- Runs along the top of a vehicle hull's side. It carries half of a 150 kg deck load and lets users fix equipment anywhere along it.
- Datum: middle of the 1320 mm long hull side.
- Wall side: five M8 studs at 0, ±307.5 and ±560 mm, held in the rail and nutted from inside the hull. The rail must not creep lengthwise.
- Top: a deck strip on supports at −550, −350, −150, 50, 250 and 450 mm, with M6 screws from above.
- Ends: covers held by one central M8 screw each.
- Users' fixings: M6 and M8 nuts for a 10 mm slot.
- Load: 736 N downward, shared along the top.
- A tyre turns 62 mm out from the wall; its top is 22 mm below the studs.
- Damp, fertiliser; 200 a year.

Fixing things anywhere means continuous slots, and a stock 50 x 50 mm profile in 6063-T6 has a 10 mm slot in each face. One slot takes the wall studs, one the deck screws, and the outer and lower ones stay free for users. Its 50 mm width leaves 12 mm to the tyre.

I saw it to 1320 mm, the length of the hull side. The profile's 6.8 mm core bore is already the tapping size for M8, so each end is simply tapped 20 mm deep for its cover.

Slot nuts alone could slip along the rail. In the wall-side slot I mill five flat-bottomed seats, 8.2 mm across and 2 mm deep, at the stud positions. A twist drill won't do: its point alone is 2.5 mm long, so at that depth it hasn't reached its full width. The tip of each stud stands in its seat and fixes the rail lengthwise. The deck screws need no machining, since their nuts slide to the right place. Anodising protects the rail and keeps hands clean.

The part in FreeCAD (millimetres):

```python
"""Side rail."""

import FreeCAD as App
import Part
from FreeCAD import Vector

WHEELBASE = 615
AXLES = (-WHEELBASE / 2, WHEELBASE / 2)
HULL_X = 660
RAIL = 50
RAIL_SLOT = 10
RAIL_LIP = 4.5
RAIL_DEEP = 15
RAIL_STUDS = [-560, AXLES[0], 0, AXLES[1], 560]  # along the rail, from its middle; the second and fourth lie over the axles
STUD_SEAT = 2
STUD_SEAT_D = 8.2
CORE_D, CAP_THREAD = 6.8, 20  # bore along the profiles, the core size of M8

X_AXIS = Vector(1, 0, 0)


def grid(pitch, at=(0, 0)):
    """The corners of a rectangle, or the ends of a line."""
    return [(at[0] + x, at[1] + y) for x in sorted({-pitch[0] / 2, pitch[0] / 2}) for y in sorted({-pitch[1] / 2, pitch[1] / 2})]


def rounded_bar(side, radius, y=0, z=0):
    """A square bar with rounded corners, as long as the rail."""
    bar = Part.makeBox(2 * HULL_X, side, side, Vector(-HULL_X, y - side / 2, z - side / 2))
    return bar.makeFillet(radius, [e for e in bar.Edges if e.BoundBox.XLength > HULL_X])


def t_slot(face, slot, lip, deep, wide, root):
    """A T-slot in the face at y = face, as long as the rail."""
    half = [(slot / 2, face + 1), (slot / 2, face - lip), (wide / 2, face - lip), (wide / 2, face - deep + (wide - root) / 2), (root / 2, face - deep)]
    outline = [(-z, y) for z, y in half] + half[::-1]
    points = [Vector(-HULL_X, y, z) for z, y in outline]
    profile = Part.Face(Part.makePolygon(points + points[:1]))
    return profile.extrude(Vector(2 * HULL_X, 0, 0))


def rail_profile():
    slot = t_slot(RAIL / 2, RAIL_SLOT, RAIL_LIP, RAIL_DEEP, 28, 15)
    cuts = [slot.rotated(Vector(0, 0, 0), X_AXIS, angle) for angle in (0, 90, 180, 270)]
    cuts += [rounded_bar(6.5, 1, y, z) for y, z in grid((39, 39))]
    cuts.append(Part.makeCylinder(CORE_D / 2, 2 * HULL_X, Vector(-HULL_X, 0, 0), X_AXIS))
    return rounded_bar(RAIL, 3).cut(cuts)


rail = rail_profile()
for end in (-1, 1):
    rail = rail.cut(Part.makeCylinder(4, CAP_THREAD, Vector(end * HULL_X, 0, 0), Vector(-end, 0, 0)))  # M8 for the caps

# in the slot that faces the wall
seats = [Part.makeCylinder(STUD_SEAT_D / 2, STUD_SEAT, Vector(x, RAIL / 2 - RAIL_DEEP, 0), Vector(0, -1, 0)) for x in RAIL_STUDS]
rail = rail.cut(seats)

result = rail.removeSplitter()
Part.show(result)
```
